The shoulders of a toy robot click from pose to pose, and this piece makes the click. Heights are measured down from the shoulder's axis.
- The shoulder hub is acetal with 24 V-shaped notches, 7.9 mm radius at the root and 8.5 at the tips. Its flanks rise at 48° and it is 5 mm wide.
- Two pockets in the torso, one in front and one behind, open 12.6 mm from the axis and end at 14.7. They are 3.6 mm wide and reach from 8.75 to 10.62 mm down.
- The front pocket comes on last, as the torso closes, and a ramp before it lifts the piece's free end.
- It has to hold an arm against at least 0.1 N m and give way to a child's hand below 0.25 N m.
- It sits under load for years. 200,000 a year.

A leaf carried at both ends can spring in the middle, so one moulding is both spring and catch. Acetal keeps its spring. On a hub that is acetal too it wears faster than on another plastic and may squeak, but a toy's arm is turned slowly and seldom, so with grease in the notches it will do here.

The leaf spans 25 mm, is 5 mm wide like the notches, and 1.6 thick. That gives about 14 N/mm. Its nose is 1.28 mm high, so it rests in a notch with 0.35 mm of bend and rides over a tip with 0.78. The tip force is 11 N. Dry, acetal on acetal has a friction of 0.3 to 0.4, and with the 48° flanks the arm would give way only at 0.20 to 0.25 N m, which can leave a child's hand no margin. So the notches must get a dab of silicone grease: at a friction of about 0.1 the arm holds 11 N × 8.5 mm × tan 53.7°, or 0.13 N m, and with no friction at all still 0.10. Bending stress is 32 MPa over a tip but only about 15 at rest, which limits creep.

Tenons 3.4 mm wide carry the ends, 29 mm over all. Their lower edges are chamfered 0.5 mm to climb the ramp, and their corners are cut off so that they find the pockets. It is injection moulded.

CAD program (OpenSCAD, mm):

```openscad
// Detent. A leaf along x, carried at both ends; its nose is drawn into the hub's teeth by the preload, as the leaf is shown unbent.
// x runs from the robot's front to its back and y upward; y = 0 is the leaf's upper face, 9 mm below the shoulder's axis.

$fn = 96;

SIDES = [1, -1];  // the leaf's two ends, and its two edges
SHOULDER_Z = 179.5;
HUB_TEETH_X = [30.5, 35.5];
HUB_R = [7.9, 8.5];
DETENT_SPAN = 25;
DETENT_L = 29;
DETENT_T = 1.6;
DETENT_TENON = 3.4;
DETENT_TIP = 0.3;
DETENT_PRELOAD = 0.35;
DETENT_Z = SHOULDER_Z - HUB_R[1] - 0.5;
CHAMFER = 0.5;

half = (HUB_TEETH_X[1] - HUB_TEETH_X[0]) / 2;
seated = HUB_R[0] + DETENT_TIP / 2 * tan(48);
nose = SHOULDER_Z - seated - DETENT_Z + DETENT_PRELOAD;

// The whole of a symmetric outline from its +x half.
function both(points) = concat(
    points,
    [for (i = [len(points) - 1 : -1 : 0]) [-points[i][0], points[i][1]]]
);

module tenons() {
    difference() {
        linear_extrude(DETENT_TENON, center = true)
            polygon(both([
                [DETENT_L / 2 - CHAMFER, -DETENT_T],
                [DETENT_L / 2, -DETENT_T + CHAMFER],
                [DETENT_L / 2, 0]
            ]));
        // points the tenons
        for (s = SIDES, t = SIDES)
            translate([s * DETENT_L / 2, 0, t * DETENT_TENON / 2])
                rotate([0, 45, 0])
                    cube([1, 2 * DETENT_T + 1, 1], center = true);
    }
}

// The leaf between its tenons, with the nose on its upper face.
module span() {
    linear_extrude(2 * half, center = true)
        polygon(both([
            [DETENT_SPAN / 2, -DETENT_T],
            [DETENT_SPAN / 2, 0],
            [DETENT_TIP / 2 + 0.7 * nose, 0],
            [DETENT_TIP / 2, nose]
        ]));
}

union() {
    span();
    tenons();
}
```
